One contact has to take the plus pole from the rear button cell of a toy and pass it to a 0.5 mm lead: 0.1 A running, 0.33 A at stall.

Datum: the cell well's axis and the flat plastic ceiling above it; x forward, y left, depths downward, in millimetres. The can's side is plus. Its nearest point lies at y -5.3 for the smallest cell and -5.65 for the largest, from about 1 to 6 deep. A slot 2.1 wide, y -7.3 to -5.1, opens the well's wall right down to its lower edge, 3.1 deep. Below that edge there is room out to y -7.0, down to 5 deep. Cells are pushed in from below.

The ceiling offers a 1.4 peg at (-3, -9), which can be formed over, and a 1.0 stop, 0.5 tall, at (0, -10.75). The next contact begins at x 1.7.

Press with at least 0.4 N on any cell. The lead is soldered on before fitting. 300,000 a year.

A stamped strip of 0.12 mm spring steel does it all in one piece: fixing, spring and solder land. It is 301 stainless, nickel plated so that it takes solder and makes good contact.

The level part is 2.4 mm wide, with a 1.5 mm hole for the peg. Its outer edge lies 0.05 mm from the stop, which keeps the strip from turning when a cell pushes on it.

From there a 1.5 mm tongue, 0.3 mm clear of the slot on each side, bends down 72° as it sits, 55° when free, and then a further 65°. The second bend is what touches the can. The tip turns back from the cell, so a cell pushed in from below slides past it without catching.

Both bends have a 0.75 mm inner radius, six times the thickness. I estimate 0.5 N on the smallest cell and 0.85 N on the largest, still to be tested.

CAD program (CadQuery, mm):

```python
"""Plus terminal. x and y start at the well's axis; z points up, and the ceiling lies at z 13."""

import math
import cadquery as cq

DECK_Z = 13.0  # the ceiling that the strip lies against
CELL_D = 11.6
WELL_D = 11.9
CELL_Y = (WELL_D - CELL_D) / 2  # the tongues push the cells against the wells' left walls
STRIP, STRIP_BEND_R = 0.12, 0.75  # contacts
STRIP_Y, STRIP_WIDTH = -9.0, 2.4
STRIP_HOLE = 1.5
PLUS_PEG_X = -3.0
TONGUE = (1.5, [(72, 2.7), (65, 1.2)])  # on the can, which is plus: 0.45 mm and 0.5 N on the smallest cell, 0.85 N on the largest
PRESS = 0.12  # the tongue is drawn so far into the largest can's room


def on_bend(centre, radius, heading):
    """The point of a bend where the strip has turned down by heading."""
    angle = math.radians(heading)
    return centre[0] + radius * math.sin(angle), centre[1] + radius * math.cos(angle)


def ahead(point, straight, heading):
    angle = math.radians(heading)
    return point[0] + straight * math.cos(angle), point[1] - straight * math.sin(angle)


def tongue():
    """The tongue's side view, drawn out along its outer face and back along its inner face."""
    width, ((turn, straight), (second_turn, end_straight)) = TONGUE
    last = turn + second_turn
    inner, outer = STRIP_BEND_R, STRIP_BEND_R + STRIP

    # Where the first bend begins is set by the cell's can
    start = PRESS + CELL_Y - CELL_D / 2 - outer - straight * math.cos(math.radians(turn))
    first = (start, DECK_Z - outer)
    second = ahead(first, straight, turn)
    end = ahead(second, end_straight, last)

    return (
        cq.Workplane("YZ")
        .moveTo(STRIP_Y, DECK_Z)
        .lineTo(start, DECK_Z)
        .threePointArc(on_bend(first, outer, turn / 2), on_bend(first, outer, turn))
        .lineTo(*on_bend(second, outer, turn))
        .threePointArc(on_bend(second, outer, (turn + last) / 2), on_bend(second, outer, last))
        .lineTo(*on_bend(end, outer, last))
        .lineTo(*on_bend(end, inner, last))
        .lineTo(*on_bend(second, inner, last))
        .threePointArc(on_bend(second, inner, (turn + last) / 2), on_bend(second, inner, turn))
        .lineTo(*on_bend(first, inner, turn))
        .threePointArc(on_bend(first, inner, turn / 2), (start, DECK_Z - STRIP))
        .lineTo(STRIP_Y, DECK_Z - STRIP)
        .close()
        .extrude(width / 2, both=True)
    )


ends = (PLUS_PEG_X - STRIP_WIDTH / 2, TONGUE[0] / 2)

strip = (
    cq.Workplane("XY", origin=(0, 0, DECK_Z - STRIP))
    .moveTo(sum(ends) / 2, STRIP_Y)
    .rect(ends[1] - ends[0], STRIP_WIDTH)
    .moveTo(PLUS_PEG_X, STRIP_Y)
    .circle(STRIP_HOLE / 2)
    .extrude(STRIP)
)

result = strip.union(tongue())
```
